The collar joins a toy drone's propeller to its rotor shaft. A parent must be able to change the propeller with a small screwdriver, while the collar stays on. Heights are from the collar's underside.

- Shaft: knurled steel, 1.75 mm across, reaching up to 5.0 mm.
- The arm's top, 7 mm across, lies 0.4 mm below in flight and must not be touched. The shaft has 0.2 mm of end play, and drops by that much when the rotor doesn't lift.
- Propeller: its foot sits at 4.0 mm. Its socket is 3.7 mm round for the first 2.1 mm, then has two flats 2.9 mm apart, up to 10.6 mm.
- Over the socket is a 1.5 mm hole, with a seat for a screw head at 11.6 mm.
- Torque 9.4 mN m, lift 0.7 N.
- 160,000 a year.

Acetal keeps its grip on a pressed shaft and holds a small thread, so one moulding does both. It parts at the shoulder, with a core pin from each end.

The 1.7 mm bore is 0.05 mm tighter than the shaft. Its floor at 5.0 mm stops the shaft, so pressing it home sets the gap over the arm without a gauge: 0.4 mm in flight, and still 0.2 mm when the shaft has dropped through its end play.

Above the 5.7 mm body stands a spigot, 3.6 mm round at its root to centre the propeller and then 2.8 mm across two flats to drive it. The flats' edges act about 2.2 mm apart, so 9.4 N mm gives only some 4 N on each.

A 1.1 mm pilot from the top takes a 1.4 x 5 mm tapping screw with 3.9 mm of thread. It ends 0.9 mm above the shaft's bore, so the screw can't push the collar off.

The part in CadQuery (millimetres):

```python
"""Collar."""

import math
import cadquery as cq

RIB_DRAFT = 0.6
SMALL_PILOT = 1.1
SHORT_SCREW = 5
TIP_ROOM = 0.7
TURRET_TOP = 15.6
STUB_TOP = 21
COLLAR_D, COLLAR_H, COLLAR_GAP = 5.7, 4, 0.4
COLLAR_BORE, SPIGOT_D, SPIGOT_FLATS, SPIGOT_H, SPIGOT_ROUND = 1.7, 3.6, 2.8, 6.5, 2
COLLAR_SEAT = STUB_TOP - TURRET_TOP - COLLAR_GAP  # pressed on until the shaft meets the floor of its bore
PROP_SCREW_Z = 7.6
LEAD_IN = 0.2


def slope(height, angle):
    return height * math.tan(math.radians(angle))


def make_collar():
    """Pressed on the shaft; its spigot drives the propeller and takes its screw."""
    top = COLLAR_H + SPIGOT_H
    pilot_floor = COLLAR_H + PROP_SCREW_Z - SHORT_SCREW - TIP_ROOM
    collar = (
        cq.Workplane("XZ")
        .polyline([
            (0, COLLAR_SEAT),
            (COLLAR_BORE / 2, COLLAR_SEAT),
            (COLLAR_BORE / 2, LEAD_IN),
            (COLLAR_BORE / 2 + LEAD_IN, 0),
            (COLLAR_D / 2, 0),
            (COLLAR_D / 2 + slope(COLLAR_H, RIB_DRAFT), COLLAR_H),
            (SPIGOT_D / 2, COLLAR_H),
            (SPIGOT_D / 2 - slope(SPIGOT_H, RIB_DRAFT), top),
            (SMALL_PILOT / 2 + LEAD_IN, top),
            (SMALL_PILOT / 2, top - LEAD_IN),
            (SMALL_PILOT / 2, pilot_floor),
            (0, pilot_floor),
        ])
        .close()
        .revolve(360, (0, 0), (0, 1))
    )

    # Round at its root, with two driving flats above.
    z0 = COLLAR_H + SPIGOT_ROUND
    flat = (
        cq.Workplane("XZ")
        .polyline([
            (SPIGOT_FLATS / 2, z0),
            (SPIGOT_D, z0),
            (SPIGOT_D, top),
            (SPIGOT_FLATS / 2 - slope(top - z0, RIB_DRAFT), top),
        ])
        .close()
        .extrude(SPIGOT_D, both=True)
    )
    return collar.cut(flat).cut(flat.mirror("YZ"))


result = make_collar()
```
